A user sets a compass's declination with a small flat screwdriver, through this shaft in the wall of the case. Distances run outwards along its axis from the outer face of the pinion it drives: the pinion's stub is 3.03 mm across and 3.5 long and enters this part, the case has an 8 mm bore whose outer mouth is at 7.8, and an M2 screw crosses the bore at 5.2, square to it, with a tip that can reach to 2 mm from the axis. That screw must both keep the shaft in and lock it. Rain must stay out, nothing may be magnetic, and 4,000 a year are needed.

Turned brass gives the seal a smooth groove and is non-magnetic. The shaft is 7.9 mm across in the 8 mm bore, so it turns freely.

From the inside out, it first has a 3 mm reamed socket, which grips the pinion's stub with 0.03 mm of interference. A groove 6.35 mm across, from 1.6 to 3.0, squeezes an O-ring of 1 mm cord by about 17%. A second groove, 5.2 mm across and 2.3 wide, is centred on the screw at 5.2. The screw's tip runs in it when slack, with 0.15 mm each side, and bears on its floor when tightened.

The shaft is 9.2 mm long and stands 1.4 mm proud, with a slot 1 mm wide and 1.2 deep. It has no shoulder, so a blow on its end goes through the groove into the M2 screw. I accept that.

The model, in CadQuery:

```python
"""Adjuster."""

import cadquery as cq

ADJUSTER_D = 8
SCREW_R = 37
PINION_FROM = 28.3
PINION_L = 3.5
STUB_D = 3
PLUG_D, PLUG_L, NECK_D, NECK_W, STUB_HOLE = 7.9, 9.2, 5.2, 2.3, 4.5
GLAND_D, GLAND_W, GLAND_AT = 6.35, 1.4, 1.6  # for O-rings of 1 mm cord
DRIVER_W, DRIVER_DEEP = 1, 1.2
PLUG_FROM = PINION_FROM + PINION_L
REAM_STOCK = 0.1
REAM_SHORT = 0.5


def turned(*profile):
    """A solid of revolution about z from (radius, z) corners."""
    return cq.Workplane("XZ").polyline(profile).close().revolve(360, (0, 0, 0), (0, 1, 0))


def tube(outside, bore, length):
    return cq.Workplane("XY").circle(outside / 2).circle(bore / 2).extrude(length)


def reamed(d, deep):
    drill = d - REAM_STOCK
    return turned(
        (0, 0),
        (d / 2, 0),
        (d / 2, deep - REAM_SHORT),
        (drill / 2, deep - REAM_SHORT),
        (drill / 2, deep),
        (0, deep + 0.3 * drill),
    )


r, neck = PLUG_D / 2, SCREW_R - PLUG_FROM - NECK_W / 2
plug = turned((0, 0), (r - 0.2, 0), (r, 0.2), (r, PLUG_L - 0.4), (r - 0.4, PLUG_L), (0, PLUG_L))
for z, d, w in ((GLAND_AT, GLAND_D, GLAND_W), (neck, NECK_D, NECK_W)):
    plug = plug.cut(tube(ADJUSTER_D, d, w).translate((0, 0, z)))
plug = plug.cut(reamed(STUB_D, STUB_HOLE))
plug = plug.cut(
    cq.Workplane("XY", origin=(0, 0, PLUG_L - DRIVER_DEEP))
    .box(ADJUSTER_D, DRIVER_W, DRIVER_DEEP, centered=(True, True, False))
)

result = plug
```
